We need a shaft for a drone's outrunner motor. Measure from the lower face of its bearing stack, upward. Two 12 × 24 × 6 mm bearings with a 16 mm spacer between them fill the first 28 mm. An M5 × 10 screw with a 2 mm washer clamps the inner rings from below. The motor's bell has a 15.00 mm bore from 33 to 43 mm; magnets and propeller are both fixed to the bell, so no torque passes through the shaft. On top of the bell, at 43 mm, lies the blade holder. It has an 8.1 mm centring hole and, underneath, a recess 20 mm wide and 1.6 mm deep. Lift pulls upward with 118 N and may sit off-centre, bending the shaft with 5 N m. It runs at up to 4,700 rpm, outdoors in wet chemicals. 1,800 a year.

Bearings, bell and blade holder must all run true to each other, so journal, shoulder, press seat and spigot are turned in one chucking. Stainless 303 cuts well and needs no coating that would spoil the fits.

The journal is 11.99 mm and ends 0.6 mm short of the bearing stack, so the washer clamps the rings and not the shaft's end. A shoulder stops the upper ring. With the bearings' centres 22 mm apart, 5 N m loads each by about 230 N, and bending stress in the journal is about 30 MPa.

The press seat is 15.04 mm, 0.04 mm over the bell's bore. Above it a flange, 19.5 × 1.5 mm, lies on top of the bell: lift pushes the bell up against it, so the press fit doesn't carry the machine. An 8 mm spigot on top centres the blade holder.

The part in CadQuery (millimetres):

```python
"""Rotor shaft, upright. The lower face of the bearing stack lies at z = 17."""

import cadquery as cq

PITCH = 0.8  # M5, ISO 261, coarse
DRILL_POINT = 0.3  # height of a 118 degree point, in diameters
BEARING_ZS = (17, 39)
SHAFT_D = 11.99
SHAFT_END = BEARING_ZS[0] + 0.6  # short of the stack, so that the washer clamps the narrowest rings
SHAFT = [(0, SHAFT_END), (5.6, SHAFT_END), (SHAFT_D / 2, SHAFT_END + 0.7), (SHAFT_D / 2, 45), (7.2, 45), (7.52, 46), (7.52, 60), (9.75, 60), (9.75, 61.5), (4, 61.5), (4, 72.5), (3.5, 73), (0, 73)]

# Tapped hole in the lower end
r = 5 / 2
depth = 10.5
core = r - PITCH / 2
deep = depth + 3 * PITCH


def turn(profile, z=0):
    """A solid of revolution about z, from (r, z) corners."""
    return (
        cq.Workplane("XZ", origin=(0, 0, z))
        .polyline(profile)
        .close()
        .revolve(360, (0, 0), (0, 1))
    )


tapped_hole = turn(
    [(0, 0), (r, 0), (r, depth), (core, depth), (core, deep), (0, deep + 2 * DRILL_POINT * core)],
    SHAFT_END,
)

result = turn(SHAFT).cut(tapped_hole)
```
